Front plate of a robot's elbow gear case; it carries the whole forearm.

- Datum: the forearm's axis at the case's front face; x left, y up.
- The case has M8 threads at (-67, 63), (89, 63), (91, -14), (89, -87), (8, -88) and (-67, -87), and 8 mm pins at (-68, -45) and (60, 67).
- The forearm's reducer seats its fixed output, 110 mm across, 18 mm ahead of the datum. It has twelve M8 threads on an 86 mm circle, the first at 15 degrees from x, and a 6 mm pin hole at (40, 0).
- The reducer's turning case begins 26 mm ahead.
- A gear hub of 62 mm turns on the axis, up to 10 mm ahead.
- A pinion's bearing, 42 mm across and 7 wide, starts at the datum face, at (54.2, -57.1).
- The gauge that sets the forearm's zero needs a reamed hole, 6 mm across and 6 deep, in the top edge at x = 0, 11 mm ahead.
- Tilt 670 N m at rest, 1,600 at the most; torque 789 N m.
- 300 a year.

All the interfaces but the gauge's hole lie on two parallel faces, so this is a milled plate of 6061-T6, made in three set-ups: one for each face, and one for the hole in the top edge. A casting would save little metal here.

It is 22 mm thick, which leaves 4 mm to the turning case. A recess 110 mm across and 4 mm deep centres the reducer and puts its face at 18 mm. The twelve M8 screws come from behind, with their heads sunk 10 mm, so 8 mm of plate is clamped. At 1,600 N m the most loaded one sees 4 x 1,600 / (12 x 0.086) = 6.2 kN.

The middle bore is 64 mm and clears the gear hub by 1 mm all round. The pinion's bearing has a 42 mm seat in the rear face, cut in the same plate that centres the reducer, so the gears keep their distance. The outline, 186 x 180 mm, encloses the six case screws.

The part in build123d (millimetres):

```python
"""Roll plate."""

import math
from collections import namedtuple
from build123d import *

Holes = namedtuple("Holes", "plane points d depth kind sink drilled point", defaults=("drill", None, None, None))  # kind: drill, tap, tap through, ream, ream out (down to the drill's point); sink: counterbore (d, depth); drilled: the depth of a tap drill that goes on as a passage; point: the angle of a drill that isn't carbide
Seat = namedtuple("Seat", "plane steps")  # bores (d, depth) from the mouth inward; a depth of 0 is a spot face
Flat = namedtuple("Flat", "plane length width height corner", defaults=(13, 10))  # a milled face, or the floor of a pocket of that height
Spigot = namedtuple("Spigot", "plane d length clear")  # a round seat, milled free out to the diameter clear
Backface = namedtuple("Backface", "plane d clear")  # the far side of a flange, faced from d out to clear
Bolts = namedtuple("Bolts", "pcd count d start")
Gear = namedtuple("Gear", "module teeth width eased", defaults=(0,))  # eased: modules off each tooth, beyond the usual backlash
Bearing = namedtuple("Bearing", "bore d width")
Reducer = namedtuple("Reducer", "flange thick bolts pilot pilot_length body body_end out out_z out_bolts")
X, Y, Z = Vector(1, 0, 0), Vector(0, 1, 0), Vector(0, 0, 1)
PITCH = {3: 0.5, 4: 0.7, 5: 0.8, 6: 1, 8: 1.25, 10: 1.5, 12: 1.75, 13.16: 1.337, 16: 2, 16.66: 1.337, 18: 1, 20: 2.5, 25: 1.5}
CLEARANCE = {3: 3.4, 4: 4.5, 5: 5.5, 6: 6.6, 8: 9, 10: 11, 12: 13.5, 16: 17.5, 20: 22}
LEAD_IN = 0.5
DRILL_POINT = 140
OVER = 9


def facing(way, x=0, y=0, z=0):
    return Plane((x, y, z), x_dir=Y if way.X else X, z_dir=way)


def polar(radius, angle):
    return radius * math.cos(math.radians(angle)), radius * math.sin(math.radians(angle))


def circle_of(bolts):
    return [polar(bolts.pcd / 2, bolts.start + k * 360 / bolts.count) for k in range(bolts.count)]


def corners_of(x, y):
    return [(x, y), (-x, y), (-x, -y), (x, -y)]


def zero_hole(way, x=0, y=0, z=0, d=6):
    """One of two reamed holes across a joint; a setting gauge goes into both when the axis stands at zero"""
    return Holes(facing(way, x, y, z), [(0, 0)], d, d, "ream out")


SWIVEL_REDUCER = Reducer(347, 32, Bolts(323, 12, 12, 22.5), 300, 20, 300, 47, 260, 62, Bolts(222, 12, 16, 15))
SHOULDER_REDUCER = Reducer(325, 30, Bolts(304, 16, 12, 11.25), 284, 22, 284, 46, 245, 58, Bolts(205, 12, 16, 15))
ELBOW_REDUCER = Reducer(221, 22, Bolts(204, 16, 10, 11.25), 186, 18, 186, 37, 160, 47, Bolts(128, 12, 12, 15))
ROLL_REDUCER = Reducer(160, 22, Bolts(147, 16, 6, 11.25), 132, 10, 136, 36, 110, 44, Bolts(86, 12, 8, 15))
WRIST_REDUCER = Reducer(126, 16, Bolts(114, 8, 6, 22.5), 100, 10, 102, 33, 84, 38, Bolts(64, 12, 6, 15))
CLOCKING = {SWIVEL_REDUCER: (-111, 10), SHOULDER_REDUCER: (102.5, 10), ELBOW_REDUCER: (64, 10), ROLL_REDUCER: (40, 6), WRIST_REDUCER: (-20, 6)}  # x and d of the dowel in each carrier
B6806 = Bearing(30, 42, 7)
END_PLAY = 0.3
BEND_EASE = 0.03  # more off the bend pinion, whose gear is centred through roll plate, reducer and roll gear


def clocking_hole(reducer, plane, spare=0):
    x, d = CLOCKING[reducer]
    return Holes(plane, [(x, 0)], d, d + spare, "ream")


CASE_FRONT = 280
CASE_OUTLINE = [(-82, 78, 16), (104, 78, 16), (104, -102, 16), (-82, -102, 16)]  # about the forearm's axis
TWIST_PINION, TWIST_GEAR, BEND_PINION, BEND_GEAR, ROLL_PINION, ROLL_GEAR = Gear(1.5, 30, 14), Gear(1.5, 30, 12), Gear(1.5, 32, 14, BEND_EASE), Gear(1.5, 48, 12), Gear(1.5, 32, 14), Gear(1.5, 73, 12)
WRIST_STAGES = [(ROLL_PINION, ROLL_GEAR, -46.5), (BEND_PINION, BEND_GEAR, 25), (TWIST_PINION, TWIST_GEAR, 146)]  # and the angle at which each motor stands
WRIST_MOTORS_AT = [polar(a.module * (a.teeth + b.teeth) / 2, angle) for a, b, angle in WRIST_STAGES]
CASE_SCREWS, CASE_PINS = [(-67, 63), (89, 63), (91, -14), (89, -87), (8, -88), (-67, -87)], [(-68, -45), (60, 67)]
ROLL_PLATE_THICK, ROLL_OUT_X = 22, CASE_FRONT + 18
ROLL_GEAR_HUB = 62
ROLL_SEAT = Seat(facing(Z, z=ROLL_PLATE_THICK), [(ROLL_REDUCER.out, ROLL_PLATE_THICK - 18), (ROLL_GEAR_HUB + 2, ROLL_PLATE_THICK + 7.5)])
ROLL_PLATE_HOLES = Holes(ROLL_SEAT.plane, CASE_SCREWS, CLEARANCE[8], ROLL_PLATE_THICK, sink=(16, 10))
ROLL_OUT_HOLES = Holes(facing(-Z), circle_of(ROLL_REDUCER.out_bolts), CLEARANCE[8], 18, sink=(16, 10))
ROLL_PIN_HOLES = Holes(facing(-Z), [(x, -y) for x, y in CASE_PINS], 8, 10, "ream")
ROLL_PINION_SEAT = Seat(facing(-Z, *WRIST_MOTORS_AT[0]), [(B6806.d, B6806.width + END_PLAY), (38, B6806.width + 1.5)])
ROLL_DOWEL_HOLE = clocking_hole(ROLL_REDUCER, facing(Z, z=ROLL_OUT_X - CASE_FRONT))
ROLL_ZERO = zero_hole(Y, 0, CASE_OUTLINE[0][1], ROLL_PLATE_THICK / 2)


def outline(points):
    """A face through corners (x, y), (x, y, radius) or (x, y, -chamfer)."""
    spots, edges, runs = [Vector(*p[:2]) for p in points], [], []
    for k, (here, point) in enumerate(zip(spots, points)):
        size = point[2] if len(point) > 2 else 0
        back, on = (spots[k - 1] - here).normalized(), (spots[(k + 1) % len(spots)] - here).normalized()
        half = math.radians(back.get_angle(on)) / 2
        reach = size / math.tan(half) if size > 0 else -size
        runs.append((here + back * reach, here + (back + on).normalized() * (size / math.sin(half) - size) if size > 0 else None, here + on * reach))
    for (start, crown, end), following in zip(runs, runs[1:] + runs[:1]):
        if (end - start).length > 1e-6:
            edges.append(Edge.make_line(start, end) if crown is None else Edge.make_three_point_arc(start, crown, end))
        if (following[0] - end).length > 1e-6:
            edges.append(Edge.make_line(end, following[0]))
    face = Face(Wire(edges))
    return face if face.normal_at().Z > 0 else -face


def spin(profile, plane=Plane.XY, mode=Mode.ADD):
    """Revolves a profile about a plane's z."""
    revolve(Plane(plane.origin, x_dir=plane.x_dir, z_dir=-plane.y_dir) * outline(profile), Axis(plane.origin, plane.z_dir), mode=mode)


def sleeve(bore, d, start, end, edge=0):
    """The profile of a plain ring."""
    return [(bore / 2, start, -edge), (d / 2, start, -edge), (d / 2, end, -edge), (bore / 2, end, -edge)]


def hole_profile(holes):
    """Half a hole: counterbore, thread or bore, tap drill and drill point. Threads are drawn at their major diameter."""
    r, depth = holes.d / 2, holes.depth
    mouth = [(holes.sink[0] / 2, 3), (holes.sink[0] / 2, -holes.sink[1]), (r, -holes.sink[1])] if holes.sink else [(r, 1)]
    if holes.kind in ("drill", "tap through"):
        return [(0, mouth[0][1]), *mouth, (r, -depth - 2), (0, -depth - 2)]
    core, deep = pilot_drill(holes)
    return [(0, mouth[0][1]), *mouth, (r, -depth), (core / 2, -depth), (core / 2, -deep), (0, -deep - core / 2 / math.tan(math.radians((holes.point or DRILL_POINT) / 2)))]


def pilot_drill(holes):
    """Diameter and depth of the drill that goes before a tap or a reamer."""
    if "ream" in holes.kind:
        return holes.d - 0.2, holes.depth + (1.5 if holes.kind == "ream" else 0.3)
    return round((holes.d - PITCH[holes.d]) * 10 + 0.01) / 10, holes.drilled or holes.depth + 2.5 * PITCH[holes.d]


def has_lead_in(height):
    return height >= 3


def seat_profile(seat):
    points, top = [(0, OVER)], OVER
    for d, depth in seat.steps:
        mouth = min(top, 0)
        points += [(d / 2, top), (d / 2, -depth)] if not has_lead_in(depth + mouth) else [(d / 2 + LEAD_IN, top), *([(d / 2 + LEAD_IN, mouth)] if top > 0 else []), (d / 2, mouth - LEAD_IN), (d / 2, -depth)]
        top = -depth
    return points + [(0, top)]


def machine(*features):
    """Cuts faces, seats and holes out of the part that is being built."""
    for feature in features:
        if isinstance(feature, Flat):
            extrude(feature.plane * outline([(x, y, feature.corner) for x, y in corners_of(feature.length / 2, feature.width / 2)]), feature.height, mode=Mode.SUBTRACT)
        elif isinstance(feature, Spigot):
            r, clear = feature.d / 2, feature.clear / 2
            spin([(r - LEAD_IN - 1, 1), (clear, 1), (clear, -feature.length), (r, -feature.length), (r, -LEAD_IN)], feature.plane, Mode.SUBTRACT)
        elif isinstance(feature, Backface):
            spin(sleeve(feature.d, feature.clear, 0, 5), feature.plane, Mode.SUBTRACT)
        elif isinstance(feature, Seat):
            spin(seat_profile(feature), feature.plane, Mode.SUBTRACT)
        else:
            tool = Solid.revolve(Plane.XZ * outline(hole_profile(feature)), 360, Axis.Z)
            add([feature.plane.location * Pos(x, y) * tool for x, y in feature.points], mode=Mode.SUBTRACT)


with BuildPart() as plate:
    extrude(outline(CASE_OUTLINE), ROLL_PLATE_THICK, dir=Z)
    machine(ROLL_SEAT, ROLL_PINION_SEAT, ROLL_PLATE_HOLES, ROLL_OUT_HOLES, ROLL_PIN_HOLES, ROLL_DOWEL_HOLE, ROLL_ZERO)

result = plate.part
```
